A servo motor hangs on its machine by this bracket, which also holds the front bearing and the oil seal. From the flange face, taken as zero and counted towards the motor, the machine asks for a 176 mm square flange, a 114.3 mm pilot standing 3 mm out, and four M12 bolts on a 200 mm circle at 45°. The seal is 62 mm across and lies from -2.8 to 3.2 mm; the bearing, 80 mm across, lies from 5.5 to 23.5 mm and is clamped by a plate with four M3 screws on a 91 mm circle. The frame's end stands at 19.5 mm, with a 159 mm register 8 mm deep and four M8 threads on a 182 mm circle, at 31° and every quarter turn on. Winding heads reach forward to 16 mm between radii 56 and 72.3 mm. The bearing presses with 4810 N across and 980 N along the axis, the bracket gets warm and wet, and 20,000 are made a year.

Pockets, bosses and ribs at 20,000 a year call for a die casting in A380, turned on both sides where parts fit.

The bearing seat is 0.015 mm tight. Warm aluminium opens it by more than that, so the clamping plate must really grip: the seat's boss ends at 23.3 mm and leaves the ring 0.2 mm proud.

Eight ribs, about 3 mm thick, tie the bearing boss to the outer wall. Their crests stop at 13.5 mm, which leaves 2.5 mm to the winding.

The M8 screws go in from the flange face, where the machine's plate will lie. Their notches are 11.5 mm deep; washers and head take 11 mm, so the heads end 0.5 mm under the face.

A solid 18 mm flange would cast with pores. Pockets from the front leave about 4 mm of wall, and stay clear of the M12 bolts' seats. A spigot of 158.96 mm centres the bracket in the frame.

CAD program (CadQuery, mm):

```python
"""Front bracket."""

import math
import cadquery as cq

FLANGE, FLANGE_T, FLANGE_CORNER_D, FLANGE_EDGE_R = 176, 18, 230, 1
PILOT_D, PILOT_H = 114.3, 3
MOUNT_PCD, MOUNT_HOLE = 200, 13.5
AXIS_H = FLANGE / 2
FRAME_Z0 = 19.5
STOCK = 0.6  # on the machined faces of die castings
PLAY = 0.04  # off a spigot's diameter
LEAD = 0.5  # lead-in chamfers
TAP_DRILL = {3: 2.5, 4: 3.3, 5: 4.2, 8: 6.8}
CLEAR = {3: 3.4, 4: 4.5, 5: 5.5, 8: 9}
BODY_W, FACE_W, EDGE_R = 168, 116, 2
SCOOP_R = 13  # room for the washers of the M12 bolts
TIE_PCD, TIE_ANGLE = 182, 31  # four M8 screws at each end, in a pinwheel
FRONT_REGISTER_D = 159
STACK_Z0 = 27.5
FRONT_BEARING, FRONT_BEARING_Z = (40, 80, 18), 5.5
FRONT_SEAT_PRESS = 0.015  # M6; the retainer also clamps the ring against creep
SEAL = (40, 62, 6)
SEAL_Z = -2.8
RETAINER_ID = 70
RETAINER_PCD = 91
RETAINER_Z = FRONT_BEARING_Z + FRONT_BEARING[2]
RETAINER_THREAD = (8, 9.5)  # thread, drill
NIP = 0.2  # the outer ring stands proud of its boss by more than its width strays
NOTCH_W, NOTCH_DEPTH = 18, 11.5
FRONT_SPIGOT_Z, FRONT_ROOM_R, FRONT_WALL_Z = STACK_Z0 - 1, 75.5, 5
RECESS_R0, RECESS_R1, RECESS_Z, SEAL_STOP_D = 36, 52, 1.5, 56
FRONT_BOSS_R, FRONT_BOSS_Z, RIB_T, FRONT_RIB_Z = 45.5, RETAINER_Z - NIP, 3, 13.5
FLANGE_WALL = 4


def polar(r, angle):
    return r * math.cos(math.radians(angle)), r * math.sin(math.radians(angle))


def four(pcd, angle):
    return [polar(pcd / 2, angle + 90 * k) for k in range(4)]


def level(z):
    return cq.Workplane("XY", origin=(0, 0, z))


def around(body, count, start=0):
    """Copies of a body, turned about Z."""
    copies = cq.Workplane("XY")
    for k in range(count):
        copies.add(body.rotate((0, 0, 0), (0, 0, 1), start + 360 / count * k))
    return copies


def outline(points):
    """A closed sketch through corners (x, y), or (x, y, radius) where they are rounded."""
    corners = [p[:2] for p in points]
    sketch = cq.Sketch().polygon(corners + corners[:1])
    for x, y, radius in (p for p in points if len(p) > 2):
        sketch = sketch.reset().vertices(cq.selectors.NearestToPointSelector((x, y, 0))).fillet(radius)
    return sketch.reset()


def section(points):
    """Half a section (r, z), revolved about Z."""
    return cq.Workplane("XZ").placeSketch(outline(points)).revolve(360, (0, 0, 0), (0, 1, 0))


def cones(places, z, r0, r1, height):
    """Upright cones that stand at z."""
    return cq.Workplane("XY").newObject([cq.Solid.makeCone(r0, r1, height, cq.Vector(x, y, z)) for x, y in places])


def tapped(size, thread, drill):
    """A blind tapped hole that goes down from z = 0."""
    r, core = size / 2, TAP_DRILL[size] / 2
    return section([(0, 1), (r, 1), (r, -thread), (core, -thread), (core, -drill), (0, -drill - 0.36 * core)])


def cast_rib(r0, r1, floor, crest):
    """A drafted rib along X, blended into the wall that it stands on."""
    root, foot = RIB_T / 2 + 0.3, floor + math.copysign(1, floor - crest)
    side = [(root + 1.5, foot), (root + 1.5, floor), (root, floor, 1), (root - 0.35, crest, 0.8)]
    profile = outline(side + [(-y, *rest) for y, *rest in side[::-1]])
    return cq.Workplane("YZ", origin=(r0, 0, 0)).placeSketch(profile).extrude(r1 - r0)


def body_outline():
    """The cross that frame and brackets share: a square with its corners scooped out for the mounting bolts."""
    half = [(BODY_W / 2, FACE_W / 2, EDGE_R), (FACE_W / 2, FACE_W / 2, SCOOP_R), (FACE_W / 2, FLANGE / 2, EDGE_R)]
    half += [(-x, y, r) for x, y, r in half[::-1]]
    return outline(half + [(-x, -y, r) for x, y, r in half])


def cut_square(width, corner_d, radius):
    return cq.Sketch().rect(width, width).circle(corner_d / 2, mode="i").reset().vertices().fillet(radius).reset()


def flange_pockets(z, depth, draft, radius=0.7):
    """Three pockets in each quarter of the flange's face keep its walls even; they stay clear of the bolts' seats.

    They are what a die's core leaves empty: drafted, and rounded at their floors.
    """
    inner, outer, rib = FRONT_ROOM_R + FLANGE_WALL - 1, AXIS_H - FLANGE_WALL, FLANGE_WALL / 2
    notch = polar(TIE_PCD / 2, TIE_ANGLE)[1] - NOTCH_W / 2 - FLANGE_WALL + 0.5
    seat = polar(MOUNT_PCD / 2, 45)[0] - MOUNT_HOLE / 2 - FLANGE_WALL - 1
    beside_notch = [(inner, rib), (outer, rib), (outer, notch), (math.sqrt(inner**2 - notch**2), notch), polar(inner, 13)]
    beside_bolt = [(rib, outer), (rib, inner), *(polar(inner, angle) for angle in (76, 63, 50, 35)), (seat + 10, seat), (seat, seat + 5), (seat, outer - 9), (seat + 6, outer - 3.5),
                   (seat + 12, outer - 3.5), (seat + 12, outer)]
    behind_bolt = [(outer, seat), (outer, seat + 12), (outer - 3.5, seat + 12), (outer - 3.5, seat + 7), (outer - 10, seat)]
    pockets = cq.Workplane("XY")
    for corners in (beside_notch, beside_bolt, behind_bolt):
        pocket = level(z).placeSketch(outline([(x, y, 1.4) for x, y in corners])).extrude(depth, taper=draft)
        pockets.add(around(pocket.faces(">Z").edges().fillet(radius), 4))
    return pockets


def screw_notches(z, width, depth, draft):
    """One for each frame screw, open to the flange's edge."""
    x, y = polar(TIE_PCD / 2, TIE_ANGLE)
    return around(level(z).center(x + 10, y).slot2D(20 + width, width).extrude(depth, taper=draft), 4)


FRONT_PARTING = FLANGE_T - 1.1 * FLANGE_EDGE_R
RETAINER_SCREWS = four(RETAINER_PCD, 0)


def front_casting():
    seal, seat, spigot = SEAL[1] / 2 - STOCK, FRONT_BEARING[1] / 2 - STOCK, FRONT_REGISTER_D / 2 + STOCK
    face, back, boss, stop = -STOCK, FRAME_Z0 + STOCK, FRONT_BOSS_Z + STOCK, SEAL_Z + SEAL[2] - STOCK
    flange = cut_square(FLANGE, FLANGE_CORNER_D, 1.5)
    casting = level(FRONT_PARTING).placeSketch(flange).extrude(FLANGE_T - FRONT_PARTING, taper=3)
    casting = casting.faces(">Z").edges().fillet(FLANGE_EDGE_R)
    casting = casting.union(level(FRONT_PARTING).placeSketch(flange).extrude(face - FRONT_PARTING, taper=1.2))  # the edges have draft
    casting = casting.union(level(FRONT_PARTING).placeSketch(body_outline()).extrude(back - FRONT_PARTING, taper=3))
    casting = casting.cut(level(face).circle(FRONT_ROOM_R + 2).extrude(back - face))
    casting = casting.union(section([  # seal boss, pilot, front wall, spigot and bearing boss
        (seal, -PILOT_H), (RECESS_R0 - 0.4, -PILOT_H, 0.8), (RECESS_R0, RECESS_Z, 1.5), (RECESS_R1, RECESS_Z, 1.5), (RECESS_R1 + 0.4, -PILOT_H, 0.8),
        (PILOT_D / 2 + STOCK, -PILOT_H), (PILOT_D / 2 + STOCK + 0.2, face, 0.8), (spigot + 1.5, face), (spigot + 1.5, back), (spigot + 0.3, back, 0.8), (spigot, FRONT_SPIGOT_Z),
        (FRONT_ROOM_R, FRONT_SPIGOT_Z, 0.8), (FRONT_ROOM_R - 0.8, FRONT_WALL_Z, 2), (FRONT_BOSS_R + 0.7, FRONT_WALL_Z, 2), (FRONT_BOSS_R, boss), (seat, boss),
        (seat - 0.7, FRONT_BEARING_Z + STOCK, 0.8), (RETAINER_ID / 2, FRONT_BEARING_Z + STOCK), (RETAINER_ID / 2 - 0.6, FRONT_WALL_Z),
        (SEAL_STOP_D / 2 + 0.1, FRONT_WALL_Z), (SEAL_STOP_D / 2 - 0.1, stop), (seal - 0.4, stop, 0.8)]))
    casting = casting.union(around(cast_rib(FRONT_BOSS_R - 1.5, FRONT_ROOM_R + 1.5, FRONT_WALL_Z, FRONT_RIB_Z), 8, 22.5))
    # lugs for the retainer's screws, cored from the front
    casting = casting.union(cones(RETAINER_SCREWS, FRONT_WALL_Z - 1, 4.7, 3.5, boss - FRONT_WALL_Z + 1))
    casting = casting.cut(cones(RETAINER_SCREWS, RECESS_Z, 2.3, 1.7, FRONT_BOSS_Z - RETAINER_THREAD[1] - 3 - RECESS_Z))
    casting = casting.cut(screw_notches(face, NOTCH_W + 0.5, NOTCH_DEPTH - face, 2))
    casting = casting.cut(flange_pockets(face, FLANGE_T - FLANGE_WALL - face, 2))
    # cored holes
    casting = casting.cut(cones(four(MOUNT_PCD, 45), face, MOUNT_HOLE / 2 - 1.1, MOUNT_HOLE / 2 - 0.4, FLANGE_T - face))
    casting = casting.cut(cones(four(TIE_PCD, TIE_ANGLE), NOTCH_DEPTH, CLEAR[8] / 2 - 0.9, CLEAR[8] / 2 - 0.4, back - NOTCH_DEPTH))
    return casting


FRONT_SPIGOT_R = (FRONT_REGISTER_D - PLAY) / 2
FRONT_SEAT_R = (FRONT_BEARING[1] - FRONT_SEAT_PRESS) / 2
FRONT_PILOT = [(PILOT_D / 2 - LEAD, -PILOT_H), (PILOT_D / 2 - 0.005, LEAD - PILOT_H), (PILOT_D / 2 - 0.005, 0)]
FRONT_SEAL_BORE = [(SEAL[1] / 2 + LEAD, -PILOT_H), (SEAL[1] / 2, LEAD - PILOT_H), (SEAL[1] / 2, SEAL_Z + SEAL[2]), (SEAL_STOP_D / 2 - 1, SEAL_Z + SEAL[2])]
FRONT_SPIGOT = [(FRONT_SPIGOT_R - LEAD, FRONT_SPIGOT_Z), (FRONT_SPIGOT_R, FRONT_SPIGOT_Z - LEAD), (FRONT_SPIGOT_R, FRAME_Z0)]
FRONT_SEAT = [(FRONT_SEAT_R + LEAD, FRONT_BOSS_Z), (FRONT_SEAT_R, FRONT_BOSS_Z - LEAD), (FRONT_SEAT_R, FRONT_BEARING_Z), (RETAINER_ID / 2 - 1, FRONT_BEARING_Z)]

far = FLANGE_CORNER_D
bracket = front_casting()
bracket = bracket.cut(section([(0, -PILOT_H), *FRONT_PILOT, (far, 0), (far, -10), (0, -10)]))
bracket = bracket.cut(section([(0, FRONT_BOSS_Z), (RECESS_R1 + 2, FRONT_BOSS_Z), (RECESS_R1 + 2, FRONT_SPIGOT_Z), *FRONT_SPIGOT, (far, FRAME_Z0), (far, 40), (0, 40)]))
for seat in (FRONT_SEAL_BORE, FRONT_SEAT):
    bracket = bracket.cut(section([(0, seat[0][1]), *seat, (0, seat[-1][1])]))
for places, d in ((four(MOUNT_PCD, 45), MOUNT_HOLE), (four(TIE_PCD, TIE_ANGLE), CLEAR[8])):
    bracket = bracket.copyWorkplane(level(FRAME_Z0)).pushPoints(places).hole(d)
for x, y in RETAINER_SCREWS:
    bracket = bracket.cut(tapped(3, *RETAINER_THREAD).translate((x, y, FRONT_BOSS_Z)))

result = bracket
```
